One a year: floor, front and back of a rainproof computer box on a robot's deck. Outside it is 300 mm (x, front positive) by 400 mm (y). Separate end walls close it at y = ±200. Datum: floor centre, underside, 2 mm above the deck.

The lid's underside is at 203 mm. It carries soft foam, 8 mm thick, 10 to 24 mm in from the outline, to be squeezed to 5.4 mm. Two latch cams swing to the rear, 5 mm short of the outer face, and pull up at 181 mm. Hinges: M4, front, y = ±134 and ±166, height 171.

Front leads, height 85: M12 glands at y = -104 and 130; M20 at -60, 52 and 95.

Floor: M6 at (-60, ±157) and (108, ±157); a gland 35 mm across corners at (50, -58); 86 mm air openings at (45, -125) and (-12, 122), the first ringed by four 2.2 mm high screw heads on an 82.5 mm square. A foam gasket between floor and deck, 5 to 17 mm in from the outline, rings all of these.

Rain that gets under the lid must run off outside the seal. I fold floor, front and back from one 2 mm 5052-H32 sheet, so the floor has no seam at the front or back. Each wall turns inward at 183 mm into an 18 mm shoulder, then up into a lip ending at 197.6 mm. The lip meets the foam at mid-width and squeezes it from 8 to 5.4 mm. Water stays on the shoulder outside it, and the rear shoulder's underside, at 181 mm, is what the latch cams pull on.

Lip and shoulder are folded first, then the walls. Near the ends the lip and the inner 6 mm of the shoulder are cut back 16.2 mm from the sheet's edge, to y = ±181.8, so that the end walls' own shoulders fit before welding. Powder coating follows.

The hinge holes are 5.4 mm for pressed-in M4 nuts. In the floor, a 40 mm hole clears the gland, and four 10 mm holes clear the screw heads, which stand higher than the 2 mm gap.

The model, in CadQuery:

```python
"""Enclosure body."""

import cadquery as cq

M6_HOLE = 6.6
VENT_PITCH = 82.5
VENT_HOLE = 86
CLINCH_HOLE = 5.4
BOX_L = 300
BOX_W = 400
BOX_H = 183
BOX_T = 2
BOX_BEND = 2 * BOX_T  # outside radius
GUTTER, BOX_RELIEF, CORNER_GAP = 18, 2, 0.2
GUTTER_FLAT = GUTTER - BOX_BEND - BOX_RELIEF  # runs on into the corners
LID_TOP = 205
GASKET_SQUEEZED = 5.4
BOX_LIP_TOP = LID_TOP - BOX_T - GASKET_SQUEEZED
BOX_SCREWS = [(x, s * 157) for x in (-60, 108) for s in (-1, 1)]
BOX_FEED, FEED_ROOM, HEAD_ROOM = (50, -58), 40, 10  # a gland and the fan's screws sit in the deck and stand through the floor
AIR_IN, AIR_OUT = (45, -125), (-12, 122)  # filtered air from the body passes through the box and back, inside the floor's gasket
GLANDS, GLAND_Z = [(-104, 12), (-60, 20), (52, 20), (95, 20), (130, 12)], 85  # y and thread; a plug passes the bare hole, and a split gland closes round its lead
M12_HOLE = 12.5
M20_HOLE = 20.5
HINGE_Y = 150
HINGE_SCREWS = 32
HINGE_BOX_Z = 171
BAR = 40


def square_of(side, x=0, y=0):
    return [(x + a * side / 2, y + b * side / 2) for a in (-1, 1) for b in (-1, 1)]


def box_openings(feed=FEED_ROOM, fan_screws=HEAD_ROOM):
    """What passes through both the enclosure's floor and the deck, from the enclosure's middle."""
    cuts = cq.Workplane("XY")
    for points, diameter in ((BOX_SCREWS, M6_HOLE), ([BOX_FEED], feed), ([AIR_IN, AIR_OUT], VENT_HOLE), (square_of(VENT_PITCH, *AIR_IN), fan_screws)):
        cuts = cuts.pushPoints(points).circle(diameter / 2)
    return cuts


HINGE_HOLES_Y = [s * HINGE_Y + a * HINGE_SCREWS / 2 for s in (-1, 1) for a in (-1, 1)]
FRONT_HOLES = [(y, GLAND_Z, {12: M12_HOLE, 20: M20_HOLE}[size]) for y, size in GLANDS] + [(y, HINGE_BOX_Z, CLINCH_HOLE) for y in HINGE_HOLES_Y]

# Section of the folded sheet: floor, wall, gutter and lip
wall, lip = BOX_L / 2, BOX_L / 2 - GUTTER  # outer face of the wall, inner face of the lip
body = (
    cq.Workplane("XZ")
    .moveTo(0, 0)
    .lineTo(wall - BOX_BEND, 0)
    .tangentArcPoint((BOX_BEND, BOX_BEND))
    .lineTo(wall, BOX_H - BOX_BEND)
    .tangentArcPoint((-BOX_BEND, BOX_BEND))
    .lineTo(lip + BOX_BEND, BOX_H)
    .tangentArcPoint((-BOX_T, BOX_T))
    .lineTo(lip + BOX_T, BOX_LIP_TOP)
    .lineTo(lip, BOX_LIP_TOP)
    .lineTo(lip, BOX_H - BOX_T + BOX_BEND)
    .tangentArcPoint((BOX_BEND, -BOX_BEND))
    .lineTo(wall - BOX_BEND, BOX_H - BOX_T)
    .tangentArcPoint((BOX_T, -BOX_T))
    .lineTo(wall - BOX_T, BOX_BEND)
    .tangentArcPoint((-BOX_T, -BOX_T))
    .lineTo(0, BOX_T)
    .mirrorY()
    .extrude(BOX_W / 2 - BOX_T, both=True)
)

# room for the ends' gutters
body = body.cut(
    cq.Workplane("XY", origin=(0, 0, BOX_H))
    .pushPoints([(0, -BOX_W / 2), (0, BOX_W / 2)])
    .box(BOX_L - 2 * GUTTER_FLAT, 2 * (GUTTER + CORNER_GAP), 2 * BAR)
)

body = body.cut(box_openings().extrude(BOX_T))

front = cq.Workplane("YZ", origin=(BOX_L / 2, 0, 0))
for y, z, diameter in FRONT_HOLES:
    front = front.moveTo(y, z).circle(diameter / 2)
body = body.cut(front.extrude(-BOX_T))

result = body
```
